This arm links a robot's deck to the wheel that runs on a power line, and swings sideways to let the line in. Origin at its pivot; x along the line, y sideways, z up; mm.

- Pivot along x: two bushes of 12 outside, eye 40 long; the foot's plate lies 17.5 below the axis.
- Line above the pivot at y 0. Wheel axis z 237; the arm stays beyond y 24 there.
- Wheel bearing 24 x 5 at y 24; gear motor at y 36: 25 boss, four M3 on 35.
- Bridge over the wheel: 68 x 12, z 269 to 281, M5 at x ±15. Each screw's head, on the arm's back, clamps the lug of a bonding lead, one to the head and one to the deck.
- Cylinder clevis on the back: M4 at x ±5, z 190; 400 N.
- Coating head hinged at x 26, z 303: 10 mm bushes, fork gap 14.2. Its 4 mm stop pin, 20 behind the hinge, may swing from 1 degree below level to 18 above. A 9 mm spring stands at x -24, z 279.
- An edge guard takes five M3 at z 219 to 269.
- Load 420 N at the line.
- 40 a year.

Pivot, wheel axis and head hinge must stay true to each other, so the arm is one milling in 6061, black anodised. Anodising insulates and the bushes are plastic, so the back is masked round the two bridge holes, 12 mm across, to leave bare metal under the bonding lugs. It is a 12 mm blade from y 24 to 36 with a knee at the bottom that brings the eye back under the line. Twelve millimetres also fits the head's fork with two 1 mm bush flanges.

The load hangs 30 mm from the blade's middle: 420 x 30 = 12,600 N mm. A lightening slot leaves two legs of 14 x 12 mm, which bend at 19 MPa.

At the wheel a 24.02 mm seat for the bearing and a 25.1 mm one for the motor's boss share one axis, with a 4 mm web between them. The motor's screws are countersunk on the wheel's side.

Above the bridge a lug carries the hinge. Beside it one round hole of 10.7 mm gives the 4 mm pin its 6.6 mm of travel, so both head stops come from a single bore. A 2 mm deep pocket holds the spring's foot.

The part in build123d (millimetres):

```python
"""Rear arm."""

import math
from build123d import *

PLATE_3 = 3.04
LEAD_IN = 0.5
PITCH = {3: 0.5, 4: 0.7, 5: 0.8, 6: 1, 8: 1.25}
CLEAR = {3: 3.4, 4: 4.5, 5: 5.5, 6: 6.6, 8: 9}
WIRE_Z = 427
SAG = 12
WHEEL_X, PIVOT_Z = (131, 611), 215
GROOVE_R = 15
AXLE = GROOVE_R + 10 + WIRE_Z - PIVOT_Z
WHEEL_BEARING = (15, 24, 5)
WHEEL_SEAT = 24.02
ARM_IN = 24
BRIDGE_W = 68
BRIDGE_Z = (AXLE + 32, AXLE + 44)
BRIDGE_HOLES = (-15, 15)
BRIDGE_MID = sum(BRIDGE_Z) / 2
EYE_W = 40
EYE_R = 12
MOTOR_PCD = 35
MOTOR_BOSS = 25
REAR_ARM_T, REAR_ARM_W = 12, 60
FRONT_ARM_T = 34
EDGE_SCREWS_Z = [219 + 12.5 * k for k in range(5)]
EDGE_STRIP_Y = (30, 43)
CLEVIS_STAND = 14
CLEVIS_SCREWS = [(-5, -13), (5, -13)]
CYLINDER_FOOT = (86, 5)
FRONT_PIN = (ARM_IN + FRONT_ARM_T + PLATE_3 + CLEVIS_STAND, 206)
CYLINDER_REACH = math.dist(FRONT_PIN, CYLINDER_FOOT)
REAR_PIN_Y = ARM_IN + REAR_ARM_T + CLEVIS_STAND
REAR_PIN = (REAR_PIN_Y, CYLINDER_FOOT[1] + math.sqrt(CYLINDER_REACH ** 2 - (CYLINDER_FOOT[0] - REAR_PIN_Y) ** 2))
HINGE_X, HINGE_Z, HINGE_RANGE = 157, 518, (-13, 6)
HINGE_STOP_X, HINGE_STOP_D = -20, 4
SPRING_X = -50
SPRING_D = 9
X, Y, Z = Vector(1, 0, 0), Vector(0, 1, 0), Vector(0, 0, 1)
CUT = Mode.SUBTRACT


def rounded(points, close=True):
    """A wire through points (x, y) or (x, y, corner radius)."""
    ends, edges = [], []
    for k, (x, y, *r) in enumerate(points):
        p = Vector(x, y)
        if r and r[0]:
            a, b = ((Vector(*points[i % len(points)][:2]) - p).normalized() for i in (k - 1, k + 1))
            half = math.radians(a.get_angle(b)) / 2
            ends.append((p + a * (r[0] / math.tan(half)), p + (a + b).normalized() * (r[0] / math.sin(half) - r[0]), p + b * (r[0] / math.tan(half))))
        else:
            ends.append((p, None, p))
    for k, (a, mid, b) in enumerate(ends):
        if mid is not None:
            edges.append(Edge.make_three_point_arc(a, mid, b))
        if (close or k + 1 < len(ends)) and (ends[(k + 1) % len(ends)][0] - b).length > 1e-6:
            edges.append(Edge.make_line(b, ends[(k + 1) % len(ends)][0]))
    return Wire(edges)


def oblong(xs, ys, r=0):
    return [(xs[0], ys[0], r), (xs[1], ys[0], r), (xs[1], ys[1], r), (xs[0], ys[1], r)]


def about(middle, size):
    return middle - size / 2, middle + size / 2


def circle_of(d, count, start=0, centre=(0, 0)):
    return [(centre[0] + d / 2 * math.cos(a), centre[1] + d / 2 * math.sin(a)) for a in (math.radians(start + 360 * k / count) for k in range(count))]


def on(axis, level, points):
    """Points of a plane square to an axis: (y, z) on X, (x, z) on Y, (x, y) on Z."""
    return [Vector(level, a, b) if axis == X else Vector(a, level, b) if axis == Y else Vector(a, b, level) for a, b in points]


def sketch(points, axis, level):
    plane = Plane.YZ.offset(level) if axis == X else Plane.XZ.offset(-level) if axis == Y else Plane.XY.offset(level)
    return plane * Face(rounded(points))


def prism(points, axis, span, mode=Mode.ADD):
    extrude(sketch(points, axis, span[0]), amount=span[1] - span[0], dir=axis, mode=mode)


def rounds(points, way, profile, mode):
    """A round feature (radius, depth) that starts at each point and runs along way."""
    tool = Solid.revolve(Plane.XZ * Face(rounded([(0, profile[0][1]), *profile, *[(0, profile[-1][1])] * bool(profile[-1][0])])), 360, Axis.Z)
    add([Plane(p, z_dir=way) * tool for p in points], mode=mode)


def holes(points, way, d, depth, lead=0):
    rounds(points, way, [(d / 2 + lead, 0), *[(d / 2, lead)] * bool(lead), (d / 2, depth)], CUT)


def tapped(points, way, m, depth, through=False):
    """Threads to a depth; a blind one is drilled three pitches further and ends in the drill's point."""
    core, end = (m - PITCH[m]) / 2, depth + 3 * PITCH[m]
    rounds(points, way, [(m / 2, 0), (m / 2, depth)] + ([] if through else [(core, depth), (core, end), (0, end + 0.6 * core)]), CUT)


def sunk(points, way, m, depth):
    """Clearance holes, countersunk for ISO 10642."""
    head = 1.12 * m + 0.05
    rounds(points, way, [(head, 0), (CLEAR[m] / 2, head - CLEAR[m] / 2), (CLEAR[m] / 2, depth)], CUT)


def knee(side, outer):
    """The arm's bent lower end, with the eye for two flanged bushes."""
    prism([(side * y, z, r) for y, z, r in ((-EYE_R, -EYE_R, EYE_R), (6, -EYE_R, EYE_R), (outer, 18, 0), (outer, 28, 0), (ARM_IN, 28, 0), (ARM_IN, 16, 7), (-EYE_R, EYE_R, 10))], X, about(0, EYE_W))
    holes([X * (EYE_W / 2)], -X, 12, EYE_W)


HINGE = (HINGE_X - WHEEL_X[0], HINGE_Z - PIVOT_Z)
REAR_MID = ARM_IN + REAR_ARM_T / 2


def stop_pin_at(angle):
    return HINGE[0] + HINGE_STOP_X * math.cos(math.radians(SAG + angle)), HINGE[1] - HINGE_STOP_X * math.sin(math.radians(SAG + angle))


back, half, top = ARM_IN + REAR_ARM_T, BRIDGE_W / 2, BRIDGE_Z[1]
low, high = (stop_pin_at(a) for a in HINGE_RANGE)
with BuildPart() as arm:
    knee(1, back)
    prism([(-EYE_W / 2, 22), (EYE_W / 2, 22), (EYE_W / 2, 30, 20), (REAR_ARM_W / 2, 60, 20), (REAR_ARM_W / 2, AXLE - 34, 10), (half + 1, AXLE - 24, 10), (half + 1, HINGE[1] + 11, 9), (-4, HINGE[1] + 15, 7), (-4, top, 4),
           (-half, top, 2), (-half, AXLE - 24, 10), (-REAR_ARM_W / 2, AXLE - 34, 10), (-REAR_ARM_W / 2, 60, 20), (-EYE_W / 2, 30, 20)], Y, (ARM_IN, back))
    prism(oblong((-16, 16), (62, 130), 10), Y, (ARM_IN, back), CUT)
    holes([Vector(0, ARM_IN, AXLE)], Y, WHEEL_SEAT, WHEEL_BEARING[2], LEAD_IN)
    holes([Vector(0, ARM_IN, AXLE)], Y, WHEEL_BEARING[1] - 3, REAR_ARM_T)
    holes([Vector(0, back, AXLE)], -Y, MOTOR_BOSS + 0.1, 3, LEAD_IN)
    sunk(on(Y, ARM_IN, circle_of(MOTOR_PCD, 4, 45, (0, AXLE))), Y, 3, REAR_ARM_T)
    holes(on(Y, back, [(x, BRIDGE_MID) for x in BRIDGE_HOLES]), -Y, CLEAR[5], REAR_ARM_T)
    tapped(on(Y, back, [(x, REAR_PIN[1] + z) for x, z in CLEVIS_SCREWS]), -Y, 4, REAR_ARM_T, through=True)
    holes(on(Y, ARM_IN, [HINGE]), Y, 10, REAR_ARM_T)
    holes(on(Y, ARM_IN, [((low[0] + high[0]) / 2, (low[1] + high[1]) / 2)]), Y, round(math.dist(low, high) + HINGE_STOP_D + 0.05, 1), REAR_ARM_T)  # the head's two stops
    holes([Vector(HINGE[0] + SPRING_X, REAR_MID, top)], -Z, SPRING_D + 0.8, 2)
    tapped([Vector(half + 1, EDGE_STRIP_Y[0], z) for z in EDGE_SCREWS_Z], -X, 3, 5.5)

result = arm.part
```
